Two of these run fore and aft under a folding stool's seat and keep its crossed legs from spreading; twenty a year.

Datum: the seat's middle, at the slats' underside; y rearward, z up. Five slats 32 wide lie on the bearer at y = 0, ±49 and ±98, each held by a screw 3 mm thick that goes 14 mm into it. A 12 mm rung between the legs must lock under the bearer with its axis at y = 66.1, z = -13. It drops out when the seat is lifted. Folded, the rung lies at y = -66.1 and the same height. It pushes upward and rearward, with up to 13 N rearward on each bearer.

A turn button swings under the rung to keep it in. Its 2.9 mm screw is at y = 86.1 and goes 12 mm in, and its seat must be level with the rung's underside, z = -19. A leg passes on one side, so thickness is limited to 17 mm.

The rung's axis is 13 mm down, so I make the bearer 26 mm deep and put the axis on its middle. It is 214 mm long, which carries all five slats, and 16 mm thick.

Two notches, open below, take the rung in its two positions. They are 14 mm wide so that it drops in easily. That play would let the seat shift, so each notch is set 0.7 mm forward and 0.7 mm down. A rung pushed up and rearward then touches the round end exactly at its intended place. Above the notch 6.7 mm of wood is left, and behind it nearly 35 mm takes the 13 N.

From y = 66.1 rearward the underside is cut up by 7 mm, to z = -19, which gives the button its level seat. The bearer is still 19 mm deep there, enough for the screw.

The notches and step call for routing, in beech, which holds small screws close to an edge. Slat and button pilots are 2.1 mm, drilled from the edges and clear of the notches.

The model, in CadQuery:

```python
"""Inner bearer. Its rear notch drops over the rung and keeps the stool from spreading; the front one takes the rung when the stool is folded.

Here x runs rearward, y up and z through the thickness, from one broad face. The origin is at mid-length, level with the rung's axis, 13 below the slats' underside.
"""

import math
import cadquery as cq

SCREW_PILOT = 2.1  # 0.7 d in the beech stool
BUTTON_SCREW_L = 19
SLAT_SCREW_L = 30
BUTTON_WASHER_T = 0.5
PILOT_EXTRA = 1  # a pilot runs this far past its screw's tip
DRILL_POINT = 118
SEAT_Z = 221
SLAT_W = 32
SLAT_GAP = 17
SLAT_COUNT = 5
STOOL_T = 16  # legs, bearers and slats
BEARER_L, BEARER_W = 214, 26
LEG_LEAN, LEG_SPREAD = 40, 190
RUNG_D, RUNG_PLAY = 12, 2
BUTTON_T = 6
BUTTON_OFF = 20
PIVOT_Z = SEAT_Z - STOOL_T - BEARER_W / 2
LEG_L = PIVOT_Z / math.cos(math.radians(LEG_LEAN))  # foot to top pivot
LEG_CROSS = LEG_SPREAD / 2 / math.sin(math.radians(LEG_LEAN))
PIVOT_Y = (LEG_L - LEG_CROSS) * math.sin(math.radians(LEG_LEAN))
SLAT_Y = [(k - SLAT_COUNT // 2) * (SLAT_W + SLAT_GAP) for k in range(SLAT_COUNT)]
BUTTON_STACK = BUTTON_T + 2 * BUTTON_WASHER_T


def pilot(x, y, way, length, through):
    """The pilot for a screw that has first passed through so much, drilled up (way 1) or down (way -1) from y at mid-thickness."""
    r = SCREW_PILOT / 2
    depth = length - through + PILOT_EXTRA
    point = r / math.tan(math.radians(DRILL_POINT / 2))
    return (
        cq.Workplane("XY", origin=(x, y, STOOL_T / 2))
        .polyline([(0, 0), (r, 0), (r, way * depth), (0, way * (depth + point))])
        .close()
        .revolve(360, (0, 0), (0, 1))
    )


slack = RUNG_PLAY / 2 * math.cos(math.radians(45))  # the rung bears upward and rearward
notches = (
    cq.Workplane("XY")
    .pushPoints([(y - slack, -BEARER_W / 2 - slack) for y in (-PIVOT_Y, PIVOT_Y)])
    .slot2D(BEARER_W + RUNG_D + RUNG_PLAY, RUNG_D + RUNG_PLAY, 90)
    .extrude(STOOL_T)
)
# a step for the button, level with the rung's underside
step = (
    cq.Workplane("XY")
    .box(BEARER_L, BEARER_W, STOOL_T, centered=False)
    .translate((PIVOT_Y, -RUNG_D / 2 - BEARER_W, 0))
)
bearer = (
    cq.Workplane("XY")
    .rect(BEARER_L, BEARER_W)
    .extrude(STOOL_T)
    .cut(notches)
    .cut(step)
)
for y in SLAT_Y:
    bearer = bearer.cut(pilot(y, BEARER_W / 2, -1, SLAT_SCREW_L, STOOL_T))
bearer = bearer.cut(pilot(PIVOT_Y + BUTTON_OFF, -RUNG_D / 2, 1, BUTTON_SCREW_L, BUTTON_STACK))

result = bearer
```
